A toy's hollow neck ends in a flat ring, and a domed head goes on it. This part joins the two and lets sound out. Zero is the ring's top face, on the axis.

The neck is 33.1 mm across outside, with a 29.8 mm bore. Two bosses in the bore, about 4.6 mm wide at y ±13.4, take 2.2 x 6.5 tapping screws from above. The dome is 54 mm across outside and 51 mm inside, and open below. It has four hollow posts on radius 19.5, at 63°, 123°, 243° and 303°. They end at z 1.7, and their bores are 2.4 mm wide and reach up to z 6.2. The dome is white ABS and is never taken off again.

A loudspeaker sounds up through the neck. It needs at least 200 mm² of way into the dome, and as much out again, downward and out of sight.

Pull on the dome: 70 N. Make 50,000 a year.

This is a flat disc, 50.5 mm across and 1.7 mm thick, which fits inside the dome's edge with 0.25 mm all round. It is ABS like the dome, so solvent cement joins them, and it is moulded with a straight pull.

Four pegs, 2.3 mm across and 4.2 mm high, enter the dome's posts. Their cemented sides give about 4 x π x 2.3 x 3.9 = 113 mm², so the 70 N pull makes 0.6 MPa. The two screws take 35 N each, with 4.8 mm of thread in the neck.

A spigot 1.5 mm deep centres the disc in the neck's bore. It is cut away at the two bosses.

Sound enters by a 17 mm hole, 227 mm². It leaves through six curved slots, 4.5 mm wide, on radius 20.8. They lie outside the neck and inside the dome, facing the floor, and together give about 350 mm². The slots are placed between the pegs.

The model, in build123d:

```python
"""Dome floor. z = 0 is its underside, at the dome's centre."""

import math
from build123d import *

DRAFT = 0.6
RIB = 1.1
CLEAR_D = 2.4
BOSS_D = 4.4
LEAD_IN = 0.3
NECK_Z = 65.4
NECK_BORE_R, NECK_SCREW_Y = 15.1, 13.4
DOME_Z, DOME_R, DOME_WALL = 83, 27, 1.5
DOME_POST_R, DOME_POST_ANGLES, PEG_D, PEG_H = 19.5, (60, 120, 240, 300), 2.4, 4.5
FLOOR_T, FLOOR_HOLE_D, SPIGOT_H, CEMENT_PLAY = 1.7, 17, 1.5, 0.1
VENT_W, VENT_R, VENT_ARC, VENTS = 4.5, 20.8, 26, 6
EYE_TURN = 3
LOW = (Align.CENTER, Align.CENTER, Align.MIN)
SLOPE = math.tan(math.radians(DRAFT))


def polar(radius, angle):
    return radius * math.cos(math.radians(angle)), radius * math.sin(math.radians(angle))


def post(d, root, end, at=(0, 0), draft=DRAFT):
    """A drafted boss or core pin from the height root to its free end, where it is d across."""
    height = abs(end - root)
    return Solid.make_cone(d / 2 + height * math.tan(math.radians(draft)), d / 2, height, Plane((*at, root), z_dir=(0, 0, end - root)))


def pin(d, low, high, at=(0, 0)):
    """A plain pin or hole."""
    return Solid.make_cylinder(d / 2, high - low, Plane((*at, low)))


bore = NECK_BORE_R - (DOME_Z - NECK_Z) * SLOPE
with BuildPart() as floor:
    add(pin(2 * bore - 0.2, -SPIGOT_H, 0))
    chamfer(floor.edges().sort_by(Axis.Z)[0], LEAD_IN)
    Hole(bore - 0.1 - RIB)
    Box(BOSS_D + 2, 2 * DOME_R, 2 * SPIGOT_H, mode=Mode.SUBTRACT)  # gaps for the neck's bosses
    Cylinder(DOME_R - DOME_WALL - 0.25, FLOOR_T, align=LOW)
    Hole(FLOOR_HOLE_D / 2)
    with GridLocations(0, 2 * NECK_SCREW_Y, 1, 2):
        Hole(CLEAR_D / 2)
    with BuildSketch():  # the sound leaves here
        with BuildLine(mode=Mode.PRIVATE) as middle:
            CenterArc((0, 0), VENT_R, -VENT_ARC / 2, VENT_ARC)
        with PolarLocations(0, VENTS, start_angle=180 / VENTS + EYE_TURN):
            SlotArc(middle.wire(), VENT_W)
    extrude(amount=FLOOR_T, mode=Mode.SUBTRACT)
    for angle in DOME_POST_ANGLES:
        add(post(PEG_D - CEMENT_PLAY, FLOOR_T, FLOOR_T + PEG_H - 0.3, polar(DOME_POST_R, angle + EYE_TURN)))
    chamfer(floor.edges().group_by(Axis.Z)[-1], LEAD_IN)

result = floor.part
```
